Behind the side panel of a tracked robot there is a 36 mm space in which the track runs, and posts hold the 3 mm laminate panel at that distance from the 6 mm hull wall. Each post, 52 a year, is held by an M3 screw on its axis from either side: the one through the wall reaches 10 mm into the post and the one through the panel 9 mm. If the robot leans on a stair's edge, one post may carry its whole weight of 903 N end on, amid grit.

The length is settled at 36 mm by the gap, and both ends are faced so that wall and panel stay parallel. The rest is a plain round post of 6061-T6, cut from 10 mm bar without any turning of its outside.

Each end has a blind M3 thread 11 mm deep, so the longer screw still has 1 mm to spare. About 10 mm of solid metal remains between the two holes.

At the threaded ends the section is π / 4 × (10² − 3²) = 71 mm², so 903 N gives 13 MPa. Strength would allow a thinner post, but the 10 mm face spreads the load on the laminate and leaves 3.5 mm of wall round the thread. A 0.3 mm chamfer takes the burr off each end.

The model, in CadQuery:

```python
"""Skirt spacer."""

import cadquery as cq

BAY = 36
SPACER_D, SPACER_THREAD = 10, 11
THREAD = {2: 0.4, 2.5: 0.45, 3: 0.5, 4: 0.7, 5: 0.8, 6: 1, 8: 1.25}


def blind_thread(size, depth):
    core, bottom = (size - THREAD[size]) / 2, depth + 2 * THREAD[size]
    return (
        cq.Workplane("XZ")
        .polyline([
            (0, 0),
            (size / 2, 0),
            (size / 2, -depth),
            (core, -depth),
            (core, -bottom),
            (0, -(bottom + 0.6 * core)),
        ])
        .close()
        .revolve(360, (0, 0, 0), (0, 1, 0))
    )


size = 3
thread = blind_thread(size, SPACER_THREAD)

post = (
    cq.Workplane("XY")
    .circle(SPACER_D / 2)
    .extrude(BAY)
    .faces("<Z or >Z")
    .edges()
    .chamfer(0.3)
    .cut(thread.translate((0, 0, BAY)))
    .cut(thread.rotate((0, 0, 0), (1, 0, 0), 180))
)

result = post
```
